- Lower half of the skin round a drone's starboard boom. A keel inside carries the loads; this part keeps air and rain off and sees about 750 Pa.
- Datum: y aft from the front motor's axis, z from the seam with the upper half, x from the boom's centre.
- Keel: 25 wide, z -43 to -13, from y -14 past the skin's end at y 2000.
- Motors 82 across at y 0, 750 and 1780, bases at z -5. Their mounts' M4 screws are turned from outboard, 7 each side of each axis, at z -21.
- Canard: two 12 mm bosses reach the keel from inboard at y 122 and 168, z -28; their M5 screws go in from outboard.
- Wing stubs on both sides end at x ±70: chord y 1094 to 1381, 45 thick. A wing bolt enters from below at y 1192.
- The upper half's nose is screwed from below at y -55, M4.
- Rain enters round the motors.
- 40 a year.

With a keel for the loads, this is a light fairing 2.1 m long, and 40 a year won't pay for an injection mould. I vacuum form it in polycarbonate, in a hollow tool that gives a true outer face. The wall is 1.5.

The seam lies at the widest line and the sides have 1.8 degrees of draft, so the part lifts straight out, wing stubs included. The boom is 66 wide between motors and swells to 98 at the first, 92 at the second and 94 at the third, to clear their 82 mm bases. Its floor is at z -48, which leaves 3.5 under the keel where water can run.

After trimming, the holes are drilled: six of 8 mm for the motor mounts' key, 13 mm inboard and 10 mm outboard at each canard boss, 12 mm for the wing bolt and 4.5 for the nose screw. A 4 mm drain lies 30 behind each motor's axis.

CAD program (FreeCAD, mm):

```python
"""Starboard boom bottom."""

import math
import FreeCAD as App
import Part
from FreeCAD import Vector

SIDES = (1, -1)
SHELL = 1.5
DRAFT = 1.8  # of the formed shells' sides
SPLIT = 0.16  # gap at the seam between the two halves, which aren't glued
EDGE = 0.6  # half the thickness of a trailing edge
JOINT_FOIL = (1094, 1381, 45, 7, EDGE)
STUB = 70
STUB_FILLET = ((20, 1085, 1390, 54, 2, 8), (30, 1087, 1388, 51, 3.5, 6), (35, 1091, 1384, 47.5, 5.5, 2.5), (41, 1093, 1382, 45.5, 6.7, 1), (52, *JOINT_FOIL), (90, *JOINT_FOIL))
WING_STUB = (*[(-x, *rest) for x, *rest in STUB_FILLET[::-1]], *STUB_FILLET)
BOOM_SECTION = (33, -48, 25, 0, 2.3, 2.7, 0)
BOOM = (
    (-95, 49, -40, 30, 0, 3, 2.3, 6),
    (10, 49, -48, 29, 0, 3.6, 2.7, 6),
    (90, 40, -48, 27, 0, 2.8, 2.7, 3),
    (190, *BOOM_SECTION),
    (610, *BOOM_SECTION),
    (730, 46, -48, 28, 0, 3.6, 2.7, -1),
    (770, 46, -48, 28, 0, 3.6, 2.7, -1),
    (900, *BOOM_SECTION),
    (1020, *BOOM_SECTION),
    (1190, 36, -48, 37, 0, 2.4, 2.9, 0),
    (1440, *BOOM_SECTION),
    (1665, *BOOM_SECTION),
    (1760, 47, -48, 28, 0, 3.6, 2.7, -1),
    (1800, 47, -48, 28, 0, 3.6, 2.7, -1),
    (1930, *BOOM_SECTION),
    (2000, *BOOM_SECTION),
)
BOOM_NOSE, BOOM_END = 80, BOOM[-1][0]
ROTORS = ((0, -5, 6, -1), (750, -5, -3, 1), (1780, -5, -3, -1), (2210, 134, 6, 1))
SPAR_Y = 1192
SPAR_BOTTOM = -13
DRAIN_D = 4
KEEL_H = 30
KEEL_TOP = SPAR_BOTTOM
KEEL_Z = KEEL_TOP - KEEL_H / 2
POST_Y = -55
CROSS_PITCH = 14
CROSS_DROP = 8
CUFF_BOLTS, CUFF_BOSS_D = (122, 168), 12
MOTOR_RISE = ROTORS[0][1] - KEEL_TOP


def tan(degrees):
    return math.tan(math.radians(degrees))


def steps(first, last, pitch):
    count = max(round(abs(last - first) / pitch), 1)
    return [first + (last - first) * k / count for k in range(count + 1)]


def row_at(rows, s):
    """A table's values at station s, on curves that pass through its rows and never overshoot them."""
    rates = [[(v - u) / (b[0] - a[0]) for u, v in zip(a[1:], b[1:])] for a, b in zip(rows, rows[1:])]
    slopes = [rates[0], *([2 * p * q / (p + q) if p * q > 0 else 0 for p, q in zip(a, b)] for a, b in zip(rates, rates[1:])), rates[-1]]
    k = min(max(sum(r[0] <= s for r in rows) - 1, 0), len(rows) - 2)
    h = rows[k + 1][0] - rows[k][0]
    t = (s - rows[k][0]) / h
    return [(1 + 2 * t) * (1 - t) ** 2 * a + t * (1 - t) ** 2 * h * p + t * t * (3 - 2 * t) * b + t * t * (t - 1) * h * q
            for a, b, p, q in zip(rows[k][1:], rows[k + 1][1:], slopes[k], slopes[k + 1])]


def hoop_point(rows, y, turn, wall=0.0, shrink=1.0):
    """A point of a body's section at y, wall inside its surface; turn counts from the port side, upward."""
    half, bottom, top, mid, above, below, lean = row_at(rows, y)
    if wall or shrink < 1:
        normal, centre = body_normal(rows, y, turn), Vector(0, y, mid)
        outward = Vector(normal.x, 0, normal.z)
        return centre + (hoop_point(rows, y, turn) - outward * (wall / outward.Length**2) - centre) * shrink
    c, s = math.cos(math.radians(turn)), math.sin(math.radians(turn))
    power, high = (above, top - mid) if s > 0 else (below, mid - bottom)
    r = (abs(c) ** power + abs(s) ** power) ** (-1 / power)
    draft = high * abs(r * s) * tan(DRAFT)
    x = (half - draft) * r * c
    return Vector(x, y, mid + high * r * s - x * tan(lean) * max(r * s, 0))


def body_normal(rows, y, turn):
    """The outward normal of a body at that point."""
    round_way = hoop_point(rows, y, turn + 0.1) - hoop_point(rows, y, turn - 0.1)
    long_way = hoop_point(rows, y + 0.5, turn) - hoop_point(rows, y - 0.5, turn)
    return long_way.cross(round_way).normalize()


def spline(points, periodic=False):
    count = len(points) + (1 if periodic else 0)
    curve = Part.BSplineCurve()
    curve.interpolate(Points=points, PeriodicFlag=periodic, Parameters=[float(k) for k in range(count)])
    return curve.toShape()


def hoop(rows, y, wall=0.0, shrink=1.0):
    count = 28
    points = [hoop_point(rows, y, 360 * k / count - 90, wall, shrink) for k in range(count)]
    return Part.Wire([spline(points, True)])


def barrel(rows, first, last, wall=0.0, nose=0, pitch=25):
    """A smooth body along y, wall inside the table's surface; nose is the depth of its domed end."""
    arc = [math.radians(a) for a in (4, 16, 30, 45, 60, 75)]
    front = [(first + nose - (nose - wall) * math.cos(a), math.sin(a)) for a in arc]
    middle = [(y, 1) for y in steps(first + nose, last, pitch)]
    return Part.makeLoft([hoop(rows, y, wall, shrink) for y, shrink in front + middle], True, False, False, 8)


def foil_point(rows, s, t):
    """(y, z) on the aerofoil at station s: t is 1 and -1 at the upper and lower trailing edge, 0 at the nose."""
    front, back, thick, camber, edge = row_at(rows, s)
    u = t * t
    half = 5 * thick * (0.2969 * abs(t) - 0.126 * u - 0.3516 * u**2 + 0.2843 * u**3 - 0.1036 * u**4) + edge * u  # NACA thickness form
    return front + (back - front) * u, math.copysign(half, t) + 6.75 * camber * u * (1 - u) ** 2


def foil_end(rows, s, wall):
    """The t at which the room inside an aerofoil ends."""
    low, end = 0.5, 1.0
    while wall > 0 and end - low > 1e-5:
        t = (low + end) / 2
        upper, lower = (blend_point(rows, s, side * t, wall).z for side in SIDES)
        low, end = (t, end) if upper - lower > EDGE else (low, t)
    return end


def round_foil(end):
    return [end * k / 14 * (0.6 + 0.4 * (k / 14) ** 2) for k in range(-14, 15)]


def closed_foil(points):
    return Part.Wire([spline(points), Part.makeLine(points[-1], points[0])])


def block(x0, x1, y0, y1, z0, z1):
    return Part.makeBox(abs(x1 - x0), abs(y1 - y0), abs(z1 - z0), Vector(min(x0, x1), min(y0, y1), min(z0, z1)))


def bore(at, along, d, depth):
    return Part.makeCylinder(d / 2, depth, Vector(at), Vector(along))


STUB_STATIONS = (6, 15, 22, 27, 30, 32.5, 35, 37.5, 40, 42.5, 45, 47.5, 50, 53, 56, 60, 65, 70, 75, 80, 85)


def blend_point(rows, s, t, wall=0.0):
    """A point of a wing root that runs out into its body, wall inside it along the normal."""
    if wall:
        outboard, round_way = (blend_point(rows, s + ds, t + dt) - blend_point(rows, s - ds, t - dt) for ds, dt in ((0.05, 0), (0, 0.001)))
        return blend_point(rows, s, t) - outboard.cross(round_way).normalize() * wall
    y, z = foil_point(rows, s, t)
    return Vector(s, y, z)


def blend_section(rows, s, wall):
    front, back = row_at(rows, s)[:2]
    flare = abs(row_at(rows, s + 0.05)[1] - row_at(rows, s - 0.05)[1]) / 0.1
    end = min(foil_end(rows, s, wall), math.sqrt(1 - wall * (math.hypot(1, flare) - flare) / (back - front)))
    return [blend_point(rows, s, t, wall) for t in round_foil(end)]


def boom_body(wall=0.0):
    """The port boom with its two wing stubs, a little longer and wider than the shell that is cut from it."""
    stations = (*[-s for s in STUB_STATIONS[::-1]], *STUB_STATIONS)
    stubs = Part.makeLoft([closed_foil(blend_section(WING_STUB, s, wall)) for s in stations], True, False, False, 8)
    return barrel(BOOM, BOOM[0][0], BOOM_END + 15, wall, nose=BOOM_NOSE).fuse(stubs)


def cross_screws(row):
    """(y, z) of the two screws that hold a motor mount."""
    y, z = ROTORS[row][:2]
    return [(y + s * CROSS_PITCH / 2, z - MOTOR_RISE - CROSS_DROP) for s in SIDES]


def boom_half(side):
    return block(-STUB, STUB, BOOM[0][0] - 5, BOOM_END, side * SPLIT / 2, side * 100)


def post_seat(body):
    """Where the screw of the nose post sits, under the boom, and the way out of the shell there."""
    upright = Part.makeLine(Vector(0.01, POST_Y, -100), Vector(0.01, POST_Y, 0))
    point = min((v.Point for v in body.common(upright).Vertexes), key=lambda p: p.z)
    face = min(body.Faces, key=lambda f: f.distToShape(Part.Vertex(point))[0])
    normal = face.normalAt(*face.Surface.parameter(point))
    return Vector(0, POST_Y, point.z), Vector(0, normal.y, normal.z).normalize()


def boom_holes(body):
    """Keyways to the screws inside, holes for the canard's bosses, and a drain under each motor"""
    keys = [bore((50, y, z), (-1, 0, 0), 8, 12) for row in range(3) for y, z in cross_screws(row)]
    canard = [bore((s * 40, y, KEEL_Z), (-s, 0, 0), d, 18) for y in CUFF_BOLTS for s, d in ((1, 10), (-1, CUFF_BOSS_D + 1))]
    below = [bore((0, y, BOOM_SECTION[1] - 1), (0, 0, 1), d, 4) for y, d in (*[(r[0] + 30, DRAIN_D) for r in ROTORS[:3]], (SPAR_Y, 12))]
    seat, out = post_seat(body)
    return keys + canard + below + [bore(seat + out, out * -1, 4.5, 5)]


def make_port_boom_bottom():
    body = boom_body()
    shell = body.cut(boom_body(SHELL)).common(boom_half(-1))
    for hole in boom_holes(body):
        shell = shell.cut(hole)
    return shell


port_piece = make_port_boom_bottom()

result = port_piece.mirror(Vector(0, 0, 0), Vector(1, 0, 0))
Part.show(result)
```
